A robot vacuum's battery pack must not rattle in its bay, in use or in a courier's van.
- The pack weighs 420 g. Its top is 135 × 38 mm, with the long edges rounded by 4 mm.
- A screwed door holds it from below. The bay's flat roof is then 0.7 mm above the pack.
- The bay's walls stand clear of the pack all round, by 1 mm at the door and 0.6 mm at the roof.
- A connector with sprung pins sits in that roof, 62 to 68 mm to the right of the pack's middle. It must stay clear.
- The door should not bulge, so the push on it must stay low.
- The part has to stay with the pack when the pack is replaced.
- One per robot, 200,000 a year.

The job is to take up 0.7 mm with little force. A 1 mm sheet of soft foam on the pack's top is squeezed by 30%, so it stays in touch as the mouldings vary by a tenth or two. Harder rubber would push on the door much more for the same squeeze.

Sideways, only friction holds the pack. The foam should press with about 4 kPa at this squeeze, which gives 110 × 30 × 0.004 = 13 N. With a friction coefficient of 0.3 above and below the pack, that holds 2 × 0.3 × 13 = 8 N, about twice the pack's weight of 4.1 N. A harder knock can still shift it, by up to 2 × 0.6 = 1.2 mm from wall to wall.

It measures 110 × 30 mm. The width is the flat part of the pack's top, 38 − 2 × 4 = 30 mm, so no edge hangs over the rounding and peels. The length ends 55 mm from the middle, 7 mm short of the connector. In a drop on the wheels the door carries the pack. The foam catches it, spread over this area, only when the robot lands upside down.

The corners have a 2 mm radius, which also makes them less likely to lift. It is cut from sheet on a steel-rule die and glued to the pack.

The model, in FreeCAD:

```python
"""Battery pad."""

import FreeCAD as App
import Part
from FreeCAD import Vector


def rect(x0, x1, y0, y1, r):
    box = Part.makeBox(x1 - x0, y1 - y0, 1, Vector(x0, y0, 0))
    corners = [e for e in box.Edges if abs(e.BoundBox.ZLength - 1) < 0.01]
    return box.makeFillet(r, corners)


foam = rect(-55, 55, -15, 15, r=2)

result = foam
Part.show(result)
```
